The upper run of a vehicle's rubber track rests on a return roller, and this fixed axle carries that roller out from the hull's 6 mm steel wall, 120 a year. The roller turns on two sealed bearings of 15 mm bore, whose outer faces are 54 mm apart, centred 84 mm from the wall's outer face; it slides on from outside, must not walk off, and leaves a 26 mm bore around the axle's end. A stone caught under the track can press on the roller's middle with 500 N, amid mud and water that must not enter the hull.

I make the axle in one piece from S355 bar and weld it to the wall, which seals the hull at the same time. A 16 mm spigot, 5 mm long, locates it in the wall.

Up to the first bearing it is 20 mm thick: 500 × 84 / 785 = 53 MPa at the wall. The step down to 15 mm at 57 mm from the wall is the inner bearing's stop, and the journal there sees 500 × 27 / 331 = 41 MPa.

The journal is turned to 14.99 mm, so the bearings slide on by hand with the roller already built. A circlip groove at 111.2 mm keeps them there. It leaves 0.3 mm of end play, 0.2 mm from the bearing to the groove and 0.1 mm that the 1 mm clip can shift in its 1.1 mm groove, because the hub and the bearing widths add up their tolerances. The axle ends 5 mm beyond the bearing, enough to back up the groove, and the clip fits inside the roller's bore.

CAD program (CadQuery, mm):

```python
"""Roller axle."""

import cadquery as cq

tub_x = 245
track_x = 329
disc_inner = 32
roller_post_d = 20
spigot = (16, 5)
end_play = 0.2
B6202 = (15, 35, 11, 21.4)
SHAFT_CLIP = {15: (14.3, 1.1, 1, 2.2, 3.6), 20: (19, 1.3, 1.2, 2.6, 4)}  # DIN 471: groove, its width, thickness, width at the back, lugs
spool_spigot = 5
spool_half = disc_inner - spool_spigot  # to the bearings' outer faces


def clip_groove(d, face):
    """A circlip's groove in a journal, rising from the face that the clip holds."""
    root, width = SHAFT_CLIP[round(d)][:2]
    return cq.Workplane("XY").workplane(offset=face).circle(d / 2 + 1).circle(root / 2).extrude(width)


def post(d, length):
    """A post that is welded on the wall, whose outside is z = 0."""
    return (
        cq.Workplane("XY")
        .workplane(offset=-spigot[1])
        .circle(spigot[0] / 2)
        .extrude(spigot[1])
        .faces("<Z")
        .edges()
        .chamfer(0.5)
        .faces(">Z")
        .workplane()
        .circle(d / 2)
        .extrude(length)
    )


post_reach = track_x - tub_x
clip_z = post_reach + spool_half + end_play
roller_axle_len = post_reach + spool_half + 5

journal, start = B6202[0] - 0.01, post_reach - spool_half

result = (
    post(roller_post_d, start)
    .faces(">Z")
    .edges()
    .chamfer(0.3)
    .faces(">Z")
    .workplane()
    .circle(journal / 2)
    .extrude(roller_axle_len - start)
    .faces(">Z")
    .edges()
    .chamfer(0.5)
    .cut(clip_groove(journal, clip_z))
)
```
